On a grinder's frame, an upright end plate 10 mm thick ends in a tongue 58 mm wide, which holds the end of a guide bellows and gets knocked and pulled by hand, with up to 600 N at its tip. Design the rib that stiffens it from the front. A cross tube, 40 mm deep, is bolted to the same face of the plate and must stay removable; from the tube's top, the tongue narrows to its full 58 mm at 22 mm and ends at 69 mm. The frame is welded and painted, and 240 ribs are needed a year.

The tongue alone would survive: 600 N × 47 mm on a section of 58 × 10 mm is 29 MPa. The rib is there for stiffness against knocks, so plain 5 mm S235 is enough, laser cut. Its edges are broken by about 0.5 mm before welding, as hands pull here and paint runs thin on a sharp edge.

It is 64 mm high and so covers the tongue's neck and nearly all of its height. At the foot it is 34 mm deep, which keeps it behind the front of the 40 mm cross tube, and it tapers to 6 mm at the top, where the bending moment fades. Its foot is flat and is welded to the end plate only. Set half a millimetre above the tube, it lets the tube come off forward.

The part in OpenSCAD (millimetres):

```openscad
// Gusset, drawn lying flat: y is up from its foot, which stands 0.5 above the
// cross tube's top; x = 0 is the end plate's front face, and -x is forward.

$fn = 96;

thickness = 5;

module gusset() {
    linear_extrude(thickness)
        polygon([[0, 0], [0, 64], [-6, 64], [-34, 6], [-34, 0]]);
}

gusset();
```
